Two piston rods of a pneumatic slide are tied together at each end by this part, which also carries the customer's load. Datum: its inner face, rod axes at z = 0.

- Rods: 10 mm, 46 mm apart, M6 thread in their ends. Screw heads must not stand out.
- The slide's body spans z = −12 to 12. The part must stand above it and stay clear of the level of its underside.
- Midway between the rods a stop strikes with up to 1.3 kN, through a soft disc 12 mm across and 6 mm thick. Its retaining bead, 12.8 mm across and 0.7 thick, starts 1.5 mm behind its face, which lies flush.
- Load, outer face: two M5, 20 mm apart, with 9 H7 seats 2.1 deep.
- Top edge: two M5, 40 mm apart.
- Width up to 80 mm; 4,000 a year.

Customers change tooling on these threads, so I use C45 steel, milled from flat bar and zinc-plated. Both rod seats and screw holes are cut in one set-up, which keeps the rods parallel.

The plate is 70 x 25 x 12 mm and reaches from z = −11 to 14: 2 mm above the body and 1 mm short of its underside. Rods sit in seats 10.05 mm across and 2 mm deep, and countersinks of 15 mm sink the M6 heads.

The disc's pocket is 6 mm deep, with a 12 mm throat and 12.8 mm behind it for the bead. A 1 mm hole vents it. The stop bends the plate with 1,300 x 46 / 4 = 15,000 N mm, which gives about 43 MPa at the pocket (second moment 2,440 mm⁴, 7 mm to the edge). The top threads are 7 mm deep and end above the rod screws' holes.

The model, in CadQuery:

```python
"""Yoke plate. The inner face lies at x = 0 and the rod axes at z = 0."""

import math
import cadquery as cq

ROD_PITCH = 46
PITCH = {4: 0.7, 5: 0.8, 6: 1}  # ISO metric coarse
DRILL_POINT = 140
MOUTH = 0.25  # chamfer of tapped holes, seats and pockets
BEAD, BEAD_T, BEAD_GROOVE_W = 0.4, 0.7, 0.8  # rim by which the buffer disc snaps into an undercut
SLEEVE_SEAT_D, SLEEVE_SEAT_DEPTH = 9.01, 2.1
PLATE_W, PLATE_H, PLATE_T = 70, 25, 12
PLATE_ABOVE = 14  # top edge above the rod axes
PLATE_CORNER, PLATE_EDGE = 1, 0.4
LOAD_M, LOAD_PITCH = 5, 20
TOP_M, TOP_PITCH = 5, 40
TOP_THREAD, TOP_DRILL = 7, 8.5
ROD_SEAT_D, ROD_SEAT_DEPTH = 10.05, 2
SCREW_CLEAR = 6.6
SCREW_SINK_D = 15
BUFFER_D, BUFFER_T = 12, 6  # 95 Shore A: 0.2 J and the thrust at 10 bar press it in by a fifth
BUFFER_HEAD = 1.5  # guided in the pocket's throat
BUFFER_THROAT = BUFFER_HEAD + BEAD_T - BEAD_GROOVE_W
VENT_D = 1
SIDES = (1, -1)
ROD_Y = [side * ROD_PITCH / 2 for side in SIDES]
LOAD_Y = [side * LOAD_PITCH / 2 for side in SIDES]
TOP_Y = [side * TOP_PITCH / 2 for side in SIDES]


def core(m):
    """Tap drill of a metric thread."""
    return m - PITCH[m]


def point(d):
    """Height of a drill's point."""
    return d / 2 / math.tan(math.radians(DRILL_POINT / 2))


def cutter(*profile):
    """The room of a hole, from (radius, depth) pairs."""
    points = [(0, 0)] + [(r, -depth) for r, depth in profile]
    if profile[-1][0]:
        points.append((0, -profile[-1][1]))
    return cq.Workplane("XZ").polyline(points).close().revolve(360, (0, 0, 0), (0, 1, 0)).val()


def tapped_hole(m, thread, drill):
    return cutter((m / 2 + MOUTH, 0), (m / 2, MOUTH), (m / 2, thread), (core(m) / 2, thread), (core(m) / 2, drill), (0, drill + point(core(m))))


def pocket(d, depth, mouth=MOUTH):
    return cutter((d / 2 + mouth, 0), (d / 2, mouth), (d / 2, depth))


rod_seat = pocket(ROD_SEAT_D, ROD_SEAT_DEPTH)
r = BUFFER_D / 2
buffer_pocket = cutter((r + MOUTH, 0), (r, MOUTH), (r, BUFFER_THROAT), (r + BEAD, BUFFER_THROAT), (r + BEAD, BUFFER_T))
sleeve_seat = pocket(SLEEVE_SEAT_D, SLEEVE_SEAT_DEPTH)
load_hole = pocket(LOAD_M, PLATE_T)
top_hole = tapped_hole(TOP_M, TOP_THREAD, TOP_DRILL)

plate = (
    cq.Workplane("YZ")
    .center(0, PLATE_ABOVE - PLATE_H / 2)
    .rect(PLATE_W, PLATE_H)
    .extrude(PLATE_T)
    .edges("|X")
    .chamfer(PLATE_CORNER)
    .faces("<X or >X")
    .edges()
    .chamfer(PLATE_EDGE)
)
# rod fixings
plate = (
    plate.faces(">X")
    .workplane(origin=(0, 0, 0))
    .pushPoints([(y, 0) for y in ROD_Y])
    .cskHole(SCREW_CLEAR, SCREW_SINK_D, 90)
)
plate = (
    plate.faces("<X")
    .workplane(origin=(0, 0, 0))
    .pushPoints([(y, 0) for y in ROD_Y])
    .cutEach(lambda loc: rod_seat.moved(loc), True)
)
# buffer pocket and its vent
plate = (
    plate.faces("<X")
    .workplane(origin=(0, 0, 0))
    .pushPoints([(0, 0)])
    .cutEach(lambda loc: buffer_pocket.moved(loc), True)
    .pushPoints([(0, 0)])
    .hole(VENT_D)
)
# mounting holes for the load
plate = (
    plate.faces("<X")
    .workplane(origin=(0, 0, 0))
    .pushPoints([(y, 0) for y in LOAD_Y])
    .cutEach(lambda loc: load_hole.moved(loc), True)
)
plate = (
    plate.faces(">X")
    .workplane(origin=(0, 0, 0))
    .pushPoints([(y, 0) for y in LOAD_Y])
    .cutEach(lambda loc: sleeve_seat.moved(loc), True)
)
plate = (
    plate.faces(">Z")
    .workplane(origin=(0, 0, 0))
    .pushPoints([(PLATE_T / 2, y) for y in TOP_Y])
    .cutEach(lambda loc: top_hole.moved(loc), True)
)

result = plate
```
